- Drives the tool-turning axis in a painting robot's wrist, from a small geared motor.
- Datum: the gearhead's mounting face, positive along its shaft.
- Shaft: 10 mm, from its shoulder at 3 mm to its end at 26 mm, with a 3 mm key. It allows 200 N of radial load.
- Driven wheel: module 1, 40 teeth, 30 mm away, teeth from 16 to 24 mm. It slides into mesh along the axis.
- Another axis's wheel turns close by from 32.5 to 40.5 mm. Its tips pass 9 mm from the pinion's axis.
- The housing ahead has room for a needle bearing 10 × 14 × 10 mm, from 46 to 56 mm.
- Torque 2.6 N m steady, 4.7 N m peak, reversing; about 420 rpm; in grease.
- 300 a year.

The centre distance of 30 mm gives 20 teeth. At 2.6 N m they carry 260 N along the pitch circle and 277 N in all, more than the gearhead allows on its shaft. So the pinion reaches forward and ends in a 9.99 mm journal in the needle bearing. The teeth then lie between two supports.

The neck between teeth and journal is 17 mm thick. It passes the neighbouring wheel with 0.5 mm to spare.

The bore is 10 mm. Its keyway leaves 2.1 mm under the tooth roots, at its corners. As the bore is blind, the keyway is slotted into a 4 mm cross hole, where the tool can run out. An M3 set screw opposite the key holds the pinion on the shaft.

Teeth 8 mm wide match the wheel, and 0.8 mm chamfers lead them into mesh. I use 16MnCr5, turned and hobbed, with teeth and journal case hardened. Bore and journal are ground in line, since both support the same shaft.

CAD program (FreeCAD, mm):

```python
"""J6 motor pinion. +z points along the gearhead's shaft, and the gearhead's mounting face lies at z = -187."""

import math

import FreeCAD as App
import Part
from FreeCAD import Vector

FOREARM = 1248.5
POINT = math.tan(math.radians(20))  # cone of a 140 degree drill


def corner_points(profile):
    """The corners of a half section (r, z) or (r, z, chamfer)."""
    points = []
    for before, (r, z, *chamfer_size), after in zip(profile[-1:] + profile[:-1], profile, profile[1:] + profile[:1]):
        for other in (before, after) if chamfer_size else ():
            share = chamfer_size[0] / math.dist((r, z), other[:2])
            points.append((r + (other[0] - r) * share, z + (other[1] - z) * share))
        points += [] if chamfer_size else [(r, z)]
    return points


def half_section(profile):
    points = [Vector(r, 0, z) for r, z in corner_points(profile)]
    return Part.Face(Part.makePolygon(points + points[:1]))


KEY_HIGH = 1.2  # DIN 6885: what the key stands above its shaft
BAY_END = 1061.5
CASE_LONG = 46
PRESSURE = math.radians(20)
SPUR_BACKLASH = 0.06  # off each tooth


def half_tooth(module, teeth, r, backlash):
    """Half the angle that an involute tooth takes up at radius r."""
    base = module * teeth / 2 * math.cos(PRESSURE)
    roll = math.acos(min(base / r, 1))
    return (math.pi / 2 - backlash / module) / teeth + math.tan(PRESSURE) - PRESSURE - math.tan(roll) + roll


def tooth_gap(module, teeth, z, backlash):
    """The outline of one gap, with its middle on +x at height z."""
    pitch = module * teeth / 2
    root, start, out = pitch - 1.25 * module, pitch * math.cos(PRESSURE), pitch + 1.3 * module
    flanks = []
    for way in (1, -1):
        flank = []
        for r in (root, start, (3 * start + pitch) / 4, pitch, (pitch + out) / 2, out):
            a = way * (math.pi / teeth - half_tooth(module, teeth, r, backlash))
            flank.append(Vector(r * math.cos(a), r * math.sin(a), z))
        flanks.append(flank)
    curves = []
    for flank in flanks:
        curve = Part.BSplineCurve()
        curve.interpolate(flank[1:])
        curves.append(curve.toShape())
    one, other = flanks
    return Part.Wire([
        Part.makeLine(one[0], one[1]),
        curves[0],
        Part.makeLine(one[-1], other[-1]),
        curves[1],
        Part.makeLine(other[1], other[0]),
        Part.makeLine(other[0], one[0]),
    ])


CASE_BACK = BAY_END - FOREARM
CASE_FRONT = CASE_BACK + CASE_LONG
GEARHEAD_SHAFT = (10, CASE_BACK + 3, CASE_BACK + 26)
SPUR_WIDE, TOOTH_LEAD = 8, 0.8  # the chamfer on the teeth's ends leads them into mesh
MODULE, TEETH = 1, 20
J5_SPUR, J6_SPUR = ((z, z + SPUR_WIDE) for z in (-154.5, -171))  # z0 and z1 of the teeth
NEEDLE_BEARING, JOURNAL_R, PINION_HUB_R = (10, 14, 10), 4.995, 8.5
JOURNAL_END, PINION_BORE_END = CASE_FRONT + NEEDLE_BEARING[2] - 0.5, GEARHEAD_SHAFT[2] + 1

bore, back = GEARHEAD_SHAFT[0] / 2, GEARHEAD_SHAFT[1]
core, floor = bore - 0.1, PINION_BORE_END + 2.5
tip = MODULE * (TEETH + 2) / 2
z0, z1 = J6_SPUR

J6_MOTOR_PINION = [
    (bore, back, 0.4), (PINION_HUB_R, back, 0.4), (PINION_HUB_R, z0),
    (tip, z0, TOOTH_LEAD), (tip, z1, TOOTH_LEAD),
    # the corners between the teeth and the journal
    (PINION_HUB_R, z1), (PINION_HUB_R, J5_SPUR[1], 0.4), (JOURNAL_R, J5_SPUR[1]),
    (JOURNAL_R, JOURNAL_END, 0.8), (0, JOURNAL_END),
    (0, floor + core * POINT), (core, floor), (core, PINION_BORE_END), (bore, PINION_BORE_END),
]

# turned by half a tooth, so that the seam falls in a gap and leaves every tooth whole
pinion = half_section(J6_MOTOR_PINION).revolve(Vector(0, 0, 0), Vector(0, 0, 1), 360)
pinion = pinion.rotated(Vector(0, 0, 0), Vector(0, 0, 1), 180 / TEETH)

# Spur teeth from z0 to z1, one of them on +x
gap = Part.Face(tooth_gap(MODULE, TEETH, z0 - 0.01, SPUR_BACKLASH)).extrude(Vector(0, 0, z1 - z0 + 0.02))
gaps = [gap.rotated(Vector(0, 0, 0), Vector(0, 0, 1), (k + 0.5) * 360 / TEETH) for k in range(TEETH)]

width = 3
PINION_KEYWAY = Part.makeBox(
    bore + KEY_HIGH + 0.3, width + 0.02, PINION_BORE_END - CASE_BACK,
    Vector(0, -width / 2 - 0.01, CASE_BACK))

# a cross hole, in which the keyway ends: its diameter and depth
d, deep = 4, 5
KEYWAY_RUN_OUT = Part.makeCylinder(d / 2, deep + 1, Vector(PINION_HUB_R - deep, 0, PINION_BORE_END), Vector(1, 0, 0))

# M3 set screw opposite the keyway, tapped through the hub's wall
PINION_SET = Part.makeCylinder(3 / 2, 4 + 0.01, Vector(-PINION_HUB_R - 0.01, 0, CASE_BACK + 9), Vector(1, 0, 0))

result = pinion.cut(gaps + [PINION_KEYWAY, KEYWAY_RUN_OUT, PINION_SET])
Part.show(result)
```
